- Job: hold a controller's mains entry, motor and temperature sockets, and let warm air out.
- Datum, mm: x from centreline towards the right wall, y back from the unit's face, z up from the case underside.
- Inlet (79,33): insert 20×15, M3 28 apart, upright. Breaker (23.5,85.8): M3 on 16.5×32.3, boss ø14.5 at (31.5,89). Filter (42.5,33): M3 on 45×35.5, 12 behind.
- Motor socket (−28.3,63.8): ø24 behind, M3 on 24.6 square. Temperature socket (−28.3,24): ø22.4, M3 on 26 square.
- Cord clamp M3 (54.5,95), foot x40.5–69.5,z89.5–100.5; earth M4 (−4,60), bond at most 0.1 ohm.
- Right wall, inner face x98.8: M3 y491.7,z14/94. Floor, upper face z1.2; its tab, outer face y496.1: M3 (−8.5,5.6).
- Left wall ends at x−49, M3 (−54.5,78.4); serial plate covers x−74–2 above z82.5, and by a tab at x−11–2 down to z73.5, M3 (−4.5,78.4). Both have inner faces at y497.3.
- Cover, z108.8–110: M3 x49,y491.7; open corner x65–100 from y457, M3 below at (x94.4,y477).
- Plugs are pushed and pulled. Openings at most 2.5 wide. Room air.
- Yearly need: 1,500.

Six units share this plate, so most of its shape is holes. I punch and fold it from 1.21 mm DC01 steel, which needs no dedicated dies at 1,500 a year, and zinc-plate it so that it conducts to the case and the earth point.

The inlet, both round sockets and the cord clamp are screwed on from outside. Their eleven M3 threads are drawn collars, 2.3 mm long, so nobody has to hold nuts behind the plate. The breaker has its own threads and the filter stands on tapped posts, so both get 3.4 mm clearance holes.

The outer face lies at y 497.3, against the inner faces of the left wall and serial plate. Those two lap over it, and the flat sheet needs no joggle. A 10 x 7 mm ear reaches under the left wall for its screw.

A tab folded 40 mm forward fills the cover's open corner and carries eight slots. Another 57 slots, 15 x 2 mm, use the space between the units: 57 x 29 mm² = 17 cm². Those facing the filter still work, because it stands 12 mm off. The cord clamp's foot hides parts of four others, 0.7 cm² in all, which leaves 16 cm².

The part in CadQuery (millimetres):

```python
"""Rear plate.

x is the brief's x. y is the height from 12 mm below the case underside, so it is the brief's z + 12.
z runs forward into the case from the outer face, which lies at the brief's y 497.3.
"""

import math

import cadquery as cq

T, BEND_R = 1.21, 1
BEND = T + BEND_R
FLANGE, LOW_FLANGE, SCREW_EDGE = 12, 9.4, 5.6
RELIEF_W, RELIEF_DEPTH, SCREW_RELIEF = 2, 0.8, 10
M3 = 3
M3_CLEAR = 3.4
CLINCH_M4_HOLE = 5.4
COLLAR_H = 1.1
COUNTERSINK = (5.5, 3.9)
FOOT_H = 12
SIDE, CASE_H, REAR = 100, 110, 498.5
BOTTOM = FOOT_H
TOP = FOOT_H + CASE_H
INNER = SIDE - T
DECK = BOTTOM + T
LID = TOP - T
BACK = REAR - T  # the rear plate laps under its neighbours without joggles
SEAM = 0.3
RETURN_X, SERIAL_X, SERIAL_Z = -49, (-74, 2), 94.5
LAP_TAB = (10, 7)
CORNER_X, CORNER_Y = 65, 457
SLOT_W, SLOT_PITCH, SLOT_L, REAR_SLOT_L = 2, 3.5, 20, 15
CORNER_VENTS = [((81, 462.5), 8)]
REAR_VENTS = [((84.5, 70), 14), ((66.5, 70), 14), ((48.5, 70), 9), ((48.5, 115.5), 1), ((30.5, 70), 2), ((12.5, 70), 2),
              ((48.5, 41), 5), ((30.5, 41), 5), ((12.5, 41), 5)]
INLET_AT = (79, 45)
INLET_INSERT = (20, 15)
INLET_SCREWS = 28
BREAKER_AT = (23.5, 97.8)
BREAKER_SCREWS = (16.5, 32.3)
HANDLE_AT = (31.5, 101)
HANDLE_HOLE = 15
FILTER_AT = (42.5, 45)
FILTER_SCREWS = (45, 35.5)
CLAMP_AT, BOND_AT = (54.5, 107), (-4, 72)
MOTOR_AT = (-28.3, 75.8)
MOTOR_SCREWS = 24.6
HEATER_AT = (-28.3, 36)
HEATER_SCREWS = 26
MOTOR_CUT = 24.6
HEATER_CUT = 23
UP = (0, 0, 1)


def corners(at, pitch):
    return [(at[0] + i * pitch[0] / 2, at[1] + j * pitch[1] / 2) for i in (-1, 1) for j in (-1, 1)]


def pair(at, pitch):
    return [(at[0], at[1] - pitch / 2), (at[0], at[1] + pitch / 2)]


SIDE_ROW = SIDE - SCREW_EDGE
COVER_REAR = [(49, LID)]
CORNER_CHASSIS = (SIDE_ROW, TOP, BACK - 477)
CHASSIS_REAR = [(INNER, y) for y in (26, 106)]
REAR_FLOOR = (-8.5, BOTTOM + SCREW_EDGE, 0)
RETURN_REAR = (-54.5, 90.4)
SERIAL_REAR = (-4.5, 90.4)
ROUND_SCREWS = corners(MOTOR_AT, [MOTOR_SCREWS] * 2) + corners(HEATER_AT, [HEATER_SCREWS] * 2)


def slot_centres(rows):
    return [(u, v + k * SLOT_PITCH) for (u, v), count in rows for k in range(count)]


def collars(body, plane, points):
    """Drawn and tapped collars in the sheet whose outer face is this plane, with its normal into the sheet."""
    necks = cq.Workplane(plane).workplane(offset=T).pushPoints(points).circle((M3 + T) / 2).extrude(COLLAR_H)
    threads = cq.Workplane(plane).pushPoints(points).circle(M3 / 2).extrude(T + COLLAR_H)
    return body.union(necks).cut(threads)


def flange(body, start, end, height, screws=()):
    """A square fold along the outer corner from start to end, with the sheet on its left; it is relieved at its ends and at each screw."""
    start, end = cq.Vector(*start, 0), cq.Vector(*end, 0)
    along, length = (end - start).normalized(), (end - start).Length
    fold = cq.Plane(start, along, UP)
    inward = fold.yDir
    deep = BEND + RELIEF_DEPTH
    relief = (
        cq.Workplane(fold)
        .polyline([
            (-RELIEF_W, 0), (-RELIEF_W, deep), (0, deep), (0, BEND),
            (length, BEND), (length, deep), (length + RELIEF_W, deep), (length + RELIEF_W, 0),
        ])
        .close()
        .extrude(T)
    )
    inside, outside = (BEND - r * math.sqrt(0.5) for r in (BEND_R, BEND))
    section = (
        cq.Workplane(cq.Plane(start, inward, along))
        .moveTo(BEND, T)
        .threePointArc((inside, inside), (T, BEND))
        .lineTo(T, height)
        .lineTo(0, height)
        .lineTo(0, BEND)
        .threePointArc((outside, outside), (BEND, 0))
        .close()
        .extrude(length)
    )
    body = body.cut(relief).union(section)
    for x, y in screws:
        body = collars(body, cq.Plane((x, y, SCREW_EDGE), along, inward), [(0, 0)])
        at = (cq.Vector(x, y, 0) - start).Length
        body = body.cut(cq.Workplane(fold).center(at, BEND / 2).rect(SCREW_RELIEF, BEND).extrude(BEND))
    return body


left, step, ledge, tab = RETURN_X + SEAM, SERIAL_X[1] + SEAM, SERIAL_Z - SEAM, CORNER_X + SEAM
corner_depth = BACK - CORNER_Y - SEAM

plate = (
    cq.Workplane("XY")
    .polyline([
        (left, DECK + SEAM),
        (INNER - BEND, DECK + SEAM),
        (INNER - BEND, TOP - BEND),
        (step, TOP - BEND),
        (step, ledge),
        (left - LAP_TAB[0], ledge),
        (left - LAP_TAB[0], ledge - LAP_TAB[1]),
        (left, ledge - LAP_TAB[1]),
    ])
    .close()
    .extrude(T)
)
plate = flange(plate, (INNER, DECK + 4), (INNER, LID - 6), FLANGE, CHASSIS_REAR)
plate = flange(plate, (tab - RELIEF_W, LID), (step, LID), LOW_FLANGE, COVER_REAR)
plate = flange(plate, (INNER - BEND, TOP), (tab, TOP), corner_depth)
plate = plate.union(
    cq.Workplane("XY", origin=(INNER - BEND, LID, BEND + RELIEF_W))
    .box(SIDE - INNER + BEND, T, corner_depth - BEND - RELIEF_W, centered=False)
)

head, hole = COUNTERSINK
plate = (
    plate
    .copyWorkplane(cq.Workplane("ZX", origin=CORNER_CHASSIS))
    .pushPoints([(0, 0)])
    .cskHole(hole, head, 90, T)
    .copyWorkplane(cq.Workplane("YX", origin=REAR_FLOOR))
    .pushPoints([(0, 0)])
    .cskHole(hole, head, 90, T)
)
plate = collars(
    plate,
    cq.Plane.XY(),
    [SERIAL_REAR, RETURN_REAR] + ROUND_SCREWS + pair(INLET_AT, INLET_SCREWS) + [CLAMP_AT],
)

openings = (
    cq.Workplane("XY")
    .pushPoints([BOND_AT]).circle(CLINCH_M4_HOLE / 2).extrude(T)
    .pushPoints(corners(BREAKER_AT, BREAKER_SCREWS) + corners(FILTER_AT, FILTER_SCREWS))
    .circle(M3_CLEAR / 2).extrude(T)
    .pushPoints([MOTOR_AT]).circle(MOTOR_CUT / 2).extrude(T)
    .pushPoints([HEATER_AT]).circle(HEATER_CUT / 2).extrude(T)
    .pushPoints([HANDLE_AT]).circle(HANDLE_HOLE / 2).extrude(T)
    .pushPoints([INLET_AT]).rect(*(size + 0.6 for size in INLET_INSERT)).extrude(T)
)
rear_vents = cq.Workplane("XY").pushPoints(slot_centres(REAR_VENTS)).slot2D(REAR_SLOT_L, SLOT_W).extrude(T)
corner_vents = (
    cq.Workplane("XZ", origin=(0, TOP, 0))
    .pushPoints([(x, BACK - y) for x, y in slot_centres(CORNER_VENTS)])
    .slot2D(SLOT_L - 1, SLOT_W)
    .extrude(T)
)

result = plate.cut(openings).cut(rear_vents).cut(corner_vents)
```
